A drone's spray pump needs its wet housing, between a manifold and a canned motor. It has to pass 6 L/min at 1 bar. z runs along the pump from the manifold's middle.

- Manifold: 32.2 mm seat from z 29 to its port's end at 42. A union nut, ending at z 47 and with a 32.4 mm hole, squeezes a 32 x 2.5 mm O-ring on your inlet.
- Motor: face at z 76, four M3 threads at (±23, ±23). A register of 49.6 mm with its own O-ring enters to z 70.
- Impeller: 44 mm across, turning between z 57 and 68.5.
- Outlet: toward +x at z 64, for a 12 x 8 mm hose whose end is pushed on from x 41 and held by an M16 x 1.5 nut.

The liquid is crop chemicals in water, at 0 to 40 °C. Yearly quantity: 4,000.

Crop chemicals rule out most cheap metals. PP resists them, and 30% glass keeps the seats round, so I mould the housing in PP-GF30.

The inlet is a smooth 32 mm spigot that slips through the union nut into the manifold, with a wall of about 3.4 mm. Behind the nut it widens to a chamber of 50 mm bore and 56 mm outside. At 1 bar its 3 mm wall carries 0.1 x 25 / 3 = 0.8 MPa.

The chamber is round, not spiral, and leaves 3 mm round the impeller. That costs some efficiency, but the core pulls straight out toward the motor, and the same bore takes the motor's register and O-ring. Its mouth opens to 51 mm over its last 1.5 mm, because a sharp 50 mm edge can cut the O-ring, 50.6 mm across, as it enters.

The outlet is formed by one side core. Its bore starts at 5.5 mm, where 6 L/min flows at 4.2 m/s and costs about 0.1 bar. The M16 thread is cut afterwards, and a short nose beyond it enters the hose. The nose starts at 10 mm and tapers to 7.8 mm, so the nut's 12 mm hole, screwed home, closes to 1.4 mm on the hose's 2 mm wall. If it started at 8.4 mm, the nut would squeeze that wall by only 0.1 mm, and the hose could slip off and spill chemicals. Four ears, 4 mm thick, take the screws.

The model, in FreeCAD:

```python
"""Pump volute."""

import FreeCAD as App
import Part
from FreeCAD import Vector
from math import radians, tan

SIDES = (1, -1)
CLEAR = {3: 3.4, 4: 4.5, 5: 5.5, 6: 6.6, 8: 9}
ALONG_X = Vector(1, 0, 0)
ALONG_Z = Vector(0, 0, 1)
SPIGOT = 32
NUT_Z = (30, 47)
STUB_D = 16
VOLUTE_D = 56
VOLUTE_Z = (52, 76)
OUTLET_Z = 64
PUMP_SCREWS = [(a * 23, b * 23) for a in SIDES for b in SIDES]


def slope(angle):
    return tan(radians(angle))


def mirrored(half):
    """A whole outline from its half on the +y side."""
    return [*half, *[(x, -y) for x, y in reversed(half) if y]]


def inset(corners, by):
    """The outline with every side moved inward."""
    ring = list(zip(corners[-1:] + corners[:-1], corners, corners[1:] + corners[:1]))
    hand = 1 if sum(b[0] * c[1] - c[0] * b[1] for _, b, c in ring) > 0 else -1
    moved = []
    for a, b, c in ring:
        before = Vector(b[0] - a[0], b[1] - a[1], 0).normalize()
        after = Vector(c[0] - b[0], c[1] - b[1], 0).normalize()
        step = Vector(0, 0, hand).cross(before + after) * (by / (1 + before.dot(after)))
        moved.append((b[0] + step.x, b[1] + step.y))
    return moved


def contour(corners, z=0):
    return Part.makePolygon([Vector(x, y, z) for x, y in corners + corners[:1]])


def prism(corners, z0, z1, draft):
    """The outline extruded from z0 to z1. It narrows by the draft on the way."""
    far = inset(corners, abs(z1 - z0) * slope(draft))
    return Part.makeLoft([contour(corners, z0), contour(far, z1)], True, True)


def post(base, d, high, draft, along=ALONG_Z):
    """A round core pin, d across at its base."""
    return Part.makeCone(d / 2, d / 2 - high * slope(draft), high, base, along)


def turned(profile):
    """The outline (radius, height) revolved."""
    wire = Part.makePolygon([Vector(r, 0, z) for r, z in profile + profile[:1]])
    return Part.Face(wire).revolve(Vector(0, 0, 0), ALONG_Z, 360)


OUTLET_END, BARB, PUMP_EAR = 41, 7, mirrored([(24, 8), (36.3, 3)])


def hose_stub(start, end):
    """An M16 x 1.5 stub with a tapering nose, on which the nut squeezes 12 x 8 hose."""
    stub = Part.makeCylinder(STUB_D / 2, end - start, Vector(start, 0, OUTLET_Z), ALONG_X)
    nose = Part.makeCone(5, 3.9, BARB, Vector(end, 0, OUTLET_Z), ALONG_X)
    return stub.fuse(nose)


def outlet_core():
    return post(Vector(20, 0, OUTLET_Z), 5.4, OUTLET_END + BARB + 1 - 20, -0.6, ALONG_X)


def make_pump_volute():
    """z along the pump from the manifold's middle, outlet toward +x. The chamber's mouth widens to lead in the motor's O-ring."""
    r, (low, high) = VOLUTE_D / 2, VOLUTE_Z
    volute = turned([(0, NUT_Z[0]), (SPIGOT / 2 - 0.8, NUT_Z[0]), (SPIGOT / 2 - 0.1, NUT_Z[0] + 1), (SPIGOT / 2 + 0.1, low - 2), (r - 2, low), (r - 0.3, low + 2), (r, high), (0, high)])
    ear = prism(PUMP_EAR, high, high - 4, 2)
    ears = [ear.rotated(Vector(0, 0, 0), ALONG_Z, 45 + 90 * k) for k in range(4)]
    volute = volute.fuse(ears).removeSplitter()
    volute = volute.fuse(hose_stub(20, OUTLET_END)).removeSplitter()
    volute = volute.cut(turned([(0, NUT_Z[0]), (12.4, NUT_Z[0]), (12.7, low + 1), (23, low + 3), (24.7, low + 4), (25, high - 1.5), (25.5, high), (0, high)]))
    screws = [post(Vector(x, y, high - 5), CLEAR[3], 6, -2) for x, y in PUMP_SCREWS]
    return volute.cut([outlet_core(), *screws]).removeSplitter()


result = make_pump_volute()
Part.show(result)
```
